We need the lower skin of a robot's welded box arm, 60 a year. The arm joins two upright round hubs: the root's is 180 mm in diameter, and the tip's, 156 in diameter, stands 1,200 mm away with its underside 185 mm above this skin's at the root; the root's hub stands on the skin. The rise has to lie between corners 418 and 697 mm from the root's axis, measured before they are rounded. The arm's sides are 120 apart outside and stand on this skin, and the upper skin runs 100 mm from it at the root and 85 halfway up the rise, measured over both.

Cables enter through the root from below, by a bush with three M5 screws on a 146 circle. Before it is fitted, twelve M10 screws on a 108 circle go in from below. A fitter must be able to guide the cables by hand at the rise. In the hardest start the arm bends by 2.4 kN m at the root and 1.3 kN m halfway up the rise.

The skin works as the lower flange of a box beam. At the root the force is 2,400 / 0.094 = 25.5 kN, and 120 × 6 mm of S235 carries it at 35 MPa.

Halfway up the rise I cut a hand hole of 120 × 44, lengthwise. It leaves 76 × 6 mm for 1,300 / 0.079 = 16.5 kN, or 36 MPa, so the hole makes no weak spot compared with the root.

The strip is laser-cut flat and rolled to two wide curves, of 160 and 110 inside radius, which spread the sideways push that a sharp fold would put on one line. At the root it widens to a 180 disc under the hub, with a 134 hole that lets the M10 screws' heads pass, and three holes tapped M5. At the tip it is cut out round the hub. The outer edges are broken by 0.4, but not at the weld round the tip's hub. The hand hole's inner edge and both edges of the 134 hole are broken by 0.4 too, since the laser would leave them sharp where the fitter's hands and the cables pass. That is done before the arm is welded, while the inner side is still open.

CAD program (FreeCAD, mm):

```python
"""Arm belly."""

import math
import FreeCAD as App
import Part
from FreeCAD import Vector


def ring_of(circle, count, start=0):
    return [(circle / 2 * math.cos(a), circle / 2 * math.sin(a)) for a in (math.radians(start + 360 * k / count) for k in range(count))]


ARM_L = 1200
EDGE_BREAK = 0.4  # chamfer on the outer cut edges, and on both sides of the hand hole and the 134 hole
ARM_W = 120
SKIN_T = 6
RISE = 185
TIP_H = 260
ROOT_D = 180
ROOT_HOLE = 134
TIP_D = 156
BELLY = [(-ARM_L, RISE), (-697, RISE), (-418, 0), (ROOT_D / 2, 0)]
BELLY_R = (110, 160)
BELLY_SLOT = (120, 44)
BUSH_SCREWS = ring_of(146, 3)


def outline(corners):
    """A face in the XZ plane through corners (x, z) or (x, z, radius)."""
    spots, ends = [Vector(c[0], 0, c[1]) for c in corners], []
    for k, (p, corner) in enumerate(zip(spots, corners)):
        if len(corner) == 2:
            ends.append((p, None, p))
            continue
        a, b = (spots[k - 1] - p).normalize(), (spots[(k + 1) % len(spots)] - p).normalize()
        half, r = math.acos(a.dot(b)) / 2, corner[2]
        ends.append((p + a * (r / math.tan(half)), p + (a + b).normalize() * (r / math.sin(half) - r), p + b * (r / math.tan(half))))
    edges = []
    for (start, middle, end), following in zip(ends, ends[1:] + ends[:1]):
        if middle is not None:
            edges.append(Part.Arc(start, middle, end).toShape())
        edges.append(Part.makeLine(end, following[0]))
    return Part.Face(Part.Wire(edges))


def beside(line, by):
    """The polyline moved to its left."""
    ways = [(Vector(*b) - Vector(*a)).normalize() for a, b in zip(line, line[1:])]
    lefts = [Vector(-w.y, w.x, 0) for w in ways]
    moves = [lefts[0], *((a + b) * (1 / (1 + a.dot(b))) for a, b in zip(lefts, lefts[1:])), lefts[-1]]
    return [(p[0] + m.x * by, p[1] + m.y * by) for p, m in zip(line, moves)]


def bent_face(line, thickness, radii, inner):
    """One face of a sheet that lies left of the line and is bent to these inside radii: the line's own, or the inner one."""
    lefts = [(b[0] - a[0]) * (c[1] - b[1]) > (b[1] - a[1]) * (c[0] - b[0]) for a, b, c in zip(line, line[1:], line[2:])]
    spots = beside(line, thickness * inner)
    return [spots[0], *((*p, r + thickness * (left != inner)) for p, r, left in zip(spots[1:], radii, lefts)), spots[-1]]


def strip(line, thickness, radii):
    """The section of a bent sheet."""
    return outline(bent_face(line, thickness, radii, False) + bent_face(line, thickness, radii, True)[::-1])


def cut_edges(faces):
    """The rim and the windows of these faces of a sheet, without the lines of its bends and its screws' holes."""
    edges = [e for face in faces for wire in face.Wires if wire.Length > 100 for e in wire.Edges]
    return [e for e in edges if sum(e.isSame(other) for other in edges) == 1]


def broad_faces(sheet, thickness):
    """A sheet's two sides, without the faces that are cut across it."""
    return [face for face in sheet.Faces if all(abs(e.Length - thickness) > 0.1 for e in face.Edges)]


def normal_z(face):
    u0, u1, v0, v1 = face.ParameterRange
    return face.normalAt((u0 + u1) / 2, (v0 + v1) / 2).z


(x0, z0), (x1, z1) = BELLY[1:3]
section = strip(BELLY, SKIN_T, BELLY_R)
section.translate(Vector(0, -ROOT_D, 0))
skin = section.extrude(Vector(0, 2 * ROOT_D, 0))

# plan of the arm: round at the root, hollow at the tip's hub
root_r = ROOT_D / 2 - 0.01
half_w = ARM_W / 2
root_x = -math.sqrt(root_r ** 2 - half_w ** 2)
tip_x = -ARM_L + math.sqrt((TIP_D / 2) ** 2 - half_w ** 2)
low = -SKIN_T
plan = Part.Face(Part.Wire([
    Part.makeLine(Vector(tip_x, -half_w, low), Vector(root_x, -half_w, low)),
    Part.Arc(Vector(root_x, -half_w, low), Vector(root_r, 0, low), Vector(root_x, half_w, low)).toShape(),
    Part.makeLine(Vector(root_x, half_w, low), Vector(tip_x, half_w, low)),
    Part.Arc(Vector(tip_x, half_w, low), Vector(-ARM_L + TIP_D / 2, 0, low), Vector(tip_x, -half_w, low)).toShape(),
]))
skin = skin.common(plan.extrude(Vector(0, 0, TIP_H)))

skin = skin.cut(Part.makeCylinder(ROOT_HOLE / 2, 3 * SKIN_T, Vector(0, 0, low)))
for x, y in BUSH_SCREWS:
    skin = skin.cut(Part.makeCylinder(5 / 2, 3 * SKIN_T, Vector(x, y, low)))

# hand hole for the cables
slot_r = BELLY_SLOT[1] / 2
slot_x = BELLY_SLOT[0] / 2 - slot_r
slot = Part.Face(Part.Wire([
    Part.makeLine(Vector(-slot_x, -slot_r, low), Vector(slot_x, -slot_r, low)),
    Part.Arc(Vector(slot_x, -slot_r, low), Vector(slot_x + slot_r, 0, low), Vector(slot_x, slot_r, low)).toShape(),
    Part.makeLine(Vector(slot_x, slot_r, low), Vector(-slot_x, slot_r, low)),
    Part.Arc(Vector(-slot_x, slot_r, low), Vector(-slot_x - slot_r, 0, low), Vector(-slot_x, -slot_r, low)).toShape(),
])).extrude(Vector(0, 0, 3 * SKIN_T))
slope = math.degrees(math.atan2(z0 - z1, x1 - x0))
slot.Placement = App.Placement(Vector((x0 + x1) / 2, 0, (z0 + z1) / 2), App.Rotation(Vector(0, 1, 0), slope))
skin = skin.cut(slot).removeSplitter().Solids[0]

outside = [face for face in broad_faces(skin, SKIN_T) if normal_z(face) < 0]
inside = [face for face in broad_faces(skin, SKIN_T) if normal_z(face) > 0]
windows = [e for face in inside for wire in face.Wires if wire.Length > 100 and not wire.isSame(face.OuterWire) for e in wire.Edges]  # the inner edges of the hand hole and the 134 hole
rim = [e for e in cut_edges(outside) if e.CenterOfMass.x > TIP_D - ARM_L]  # all but the weld at the tip's hub
skin = skin.makeChamfer(EDGE_BREAK, rim + windows)

result = skin
Part.show(result)
```
